- Job: keep a 4 mm oil duct open between the third and fourth turns of a copper-foil coil.
- Datum: the axis of the core limb inside the coil, and the coil's mid-height. The coil is 490 mm high with its paper ends; the foil is 470 mm.
- The turn inside it is oblong, 229 × 349 mm, with corners of 74.5 mm radius, or 1028 mm round. It is wound over a 12 mm thick lead bar at the front, so its middle lies 6 mm in front of the limb's axis.
- At the middle of the front the foil climbs from one turn to the next. This needs a gap 40 mm wide over the foil's full height.
- Oil enters and leaves at the ends, between blocks that press on the coil.
- Only 21 V stands across the duct.
- In a short circuit the outer turns press inward on the flat sides with about 6 MPa.
- It must go in while the coil is being wound, and bear hot oil.
- 600 a year, one in each of three coils.

Separate spacers would slip while the foil is wound over them. The mat therefore carries pressboard sticks glued to 0.3 mm kraft paper, and one turn of it runs in with the foil.

The sticks are 8 mm wide at a pitch of 24.5 mm, so 42 would fit round the turn. The one at the front gives way to the foil's crossing, which leaves 41. They cover about a third of the surface: 6 MPa on the coil becomes 6 × 24.5 / 8 = 18 MPa on the board, and the foil spans only 16.5 mm between them. About 2500 mm² stays open for oil.

The paper is as high as the coil, 490 mm. The sticks are 460 mm long and stop 15 mm short of each end, so that oil can spread sideways round the pressing blocks and reach every channel.

CAD program (build123d, mm):

```python
"""Inner LV mat."""

from build123d import *

CORNER_X, CORNER_Y = 40, 94
COIL_H = 490
LV_H = 470
HV_H = 460
LV_INNER = (68, 74.5)
LV_MIDDLE = (78.5, 87.5)
DUCT = LV_MIDDLE[0] - LV_INNER[1]  # oil rises between the two shells of foil
STICK_W, STICK_PITCH, MAT_PAPER_T, CROSSOVER_W = 8, 24, 0.3, 40
BAR_T = 12


def coil_section(radii, bars):
    """A ring round the limb; its front stands out by the lead bars that it is wound over."""
    nose = bars * BAR_T
    with BuildSketch() as section, Locations((0, -nose / 2)):
        for radius, mode in ((radii[1], Mode.ADD), (radii[0], Mode.SUBTRACT)):
            RectangleRounded(2 * (CORNER_X + radius), 2 * (CORNER_Y + radius) + nose, radius, mode=mode)
    return section.sketch


def coil_layer(radii, height, bars):
    with BuildPart() as layer:
        extrude(coil_section(radii, bars), height / 2, both=True)
    return layer.part


def lv_crossover(shell):
    """The room that the foil takes where it climbs from that shell over the duct, at the front."""
    with BuildPart() as room, Locations((0, -CORNER_Y - BAR_T - shell[1] - DUCT / 2)):
        Box(CROSSOVER_W, DUCT, LV_H)
    return room.part


shell = LV_INNER
shell = shell
bars = 1
crossover = lv_crossover

duct = coil_section((shell[1], shell[1] + DUCT), bars)
path = duct.face().inner_wires()[0]
count, front = int(path.length / STICK_PITCH), path.param_at_point((0, -CORNER_Y - bars * BAR_T - shell[1]))
steps = [(front + k / count) % 1 for k in range(count)]
with BuildPart() as oil:
    add(coil_layer((shell[1] + MAT_PAPER_T, shell[1] + 2 * DUCT), COIL_H, bars))
    with Locations(*[Plane(path @ step, path % step).location for step in steps]):
        Box(STICK_W, 5 * DUCT, HV_H, mode=Mode.SUBTRACT)
with BuildPart() as mat:
    extrude(duct, COIL_H / 2, both=True)
    add(oil.part, mode=Mode.SUBTRACT)
    if crossover:
        add(crossover(shell), mode=Mode.SUBTRACT)

result = mat.part
```
